- Job: stop a robot's elbow axis if it runs past the end of its travel, once, and then be replaced.
- It stands on a steel block's end face, with one M4 thread, 8 deep, 9.5 mm from the face's free edge. Up to 19 mm diameter fits there.
- A flat lug meets it squarely, 14 mm from the block's face.
- Energy to take up: 36 J. Drive and weight go on pushing with 8 kN.
- In a slow touch, 8 kN must leave it unharmed. Block and lug are sized for 20 kN.
- Two for each robot, 800 a year; shop dust, 0 to 45 °C.

Between 8 kN, which it must bear, and 20 kN, which would hurt the block, I aim for a stop at an even 15 kN. Rubber rises steeply and throws the arm back. A thin aluminium cup folds up at a nearly constant force and keeps the energy.

The needed stroke is 36 J / (15 − 8 kN) = 5 mm. The cup is 14 long, as the lug asks, with a floor of 1.5; I expect about 9 mm of folding before it is solid.

Outside 18 and bore 15.5 give a wall of 1.25 and a section of 66 mm². A slow touch puts 8,000 / 66 = 121 MPa on it, below the yield of 6063-T6. At about 230 MPa it folds, near 15 kN; this needs a crush test.

The floor has a 4.5 hole for one M4, whose head lies inside the cup. It is turned from bar in one chucking and parted off.

The part in CadQuery (millimetres):

```python
"""J3 buffer."""

import cadquery as cq

CLEAR = {3: 3.4, 4: 4.5, 5: 5.5, 6: 6.6, 8: 9, 16: 18}  # ISO 273 medium, except M16, which has 17.5 there
BUFFER_D, BUFFER_FLOOR, BUFFER_SCREW = 18, 1.5, 4
CUPS = {"J1": (22, 14), "J2": (28, 14), "J3": (14, 15.5)}  # length, bore

axis = "J3"

length, bore = CUPS[axis]
result = (
    cq.Workplane("XY")
    .circle(BUFFER_D / 2)
    .extrude(length)
    .cut(cq.Workplane("XY", origin=(0, 0, BUFFER_FLOOR)).circle(bore / 2).extrude(length))
    .cut(cq.Workplane("XY").circle(CLEAR[BUFFER_SCREW] / 2).extrude(length))
)
```
